A small board camera looks out through the flat window of a sealed housing, and this part fixes it there. The room is 26 mm square with 4.5 mm corners, and 34 mm deep from back wall to window. The camera's board is 22 mm square, with two Ø2.4 holes 8 mm either side of centre and 8 mm below it. Its lens ends 13 mm in front of the board's back and should come within 2 mm of the glass. A socket behind the board opens downward. Its lead leaves by a Ø8 bore in the floor, centred 15.5 mm from the back wall. Two lamp leads enter the back wall 8 mm above centre and 8 mm to each side, and leave by the same bore. The camera weighs 14 g. Stray reflections must be avoided. Ten a year.

The lens must almost touch the glass, so the board's back stands 20 mm from the rear wall and leaves 1 mm in front. The rest of the part is there to stay out of the cables' way.

It is an open U, 25.4 mm across, so it drops into the room with 0.3 mm to spare on each side and is glued. The middle and top are empty, for the socket and the lamp leads. Through the lower block a slot 10 mm wide runs from 5 mm in front of the back wall to the front, over the Ø8 bore, so all leads drop straight down. The 5 mm left at the back ties the two halves together.

Two Ø1.7 holes take thread-forming screws. Sintered PA12 makes this shape without a tool and is strong enough for 14 g. It is dyed black against reflections.

The model, in FreeCAD:

```python
"""Camera holder. Holds the board camera forward of the bore in the room's floor, which is that of the pedestal below, and leaves way for its cable and the lamp leads.
Its back lies on z = 0, against the room's back wall; the camera looks along z, with y up"""

import FreeCAD as App
import Part
from FreeCAD import Vector

BOX_ROOM = 26
BOX_ROOM_R = 4.5
BOX_SCREWS = [(-8, -8), (8, -8)]

PEDESTAL_BORE = 8
BOX_HOLDER_L = 20


def rounded_block(width, y_min, y_max, r):
    """A block as long as the holder, centred on x, with its two lower corners rounded."""
    block = Part.makeBox(width, y_max - y_min, BOX_HOLDER_L, Vector(-width / 2, y_min, 0))
    corners = [e for e in block.Edges
               if e.BoundBox.ZLength > BOX_HOLDER_L / 2 and e.CenterOfMass.y < y_min + 0.01]
    return block.makeFillet(r, corners)


side = BOX_ROOM - 0.6
top = BOX_ROOM / 2 - (BOX_ROOM_R + 1)

holder = rounded_block(side, -side / 2, top, BOX_ROOM_R + (side - BOX_ROOM) / 2)
holder = holder.cut(rounded_block(BOX_ROOM - 5, -3, BOX_ROOM - 3, 2))

gap = PEDESTAL_BORE + 2
holder = holder.cut(Part.makeBox(gap, BOX_ROOM, BOX_HOLDER_L - 5, Vector(-gap / 2, -BOX_ROOM / 2, 5)))

for x, y in BOX_SCREWS:
    holder = holder.cut(Part.makeCylinder(1.7 / 2, BOX_HOLDER_L, Vector(x, y, 0)))

result = holder.removeSplitter()
Part.show(result)
```
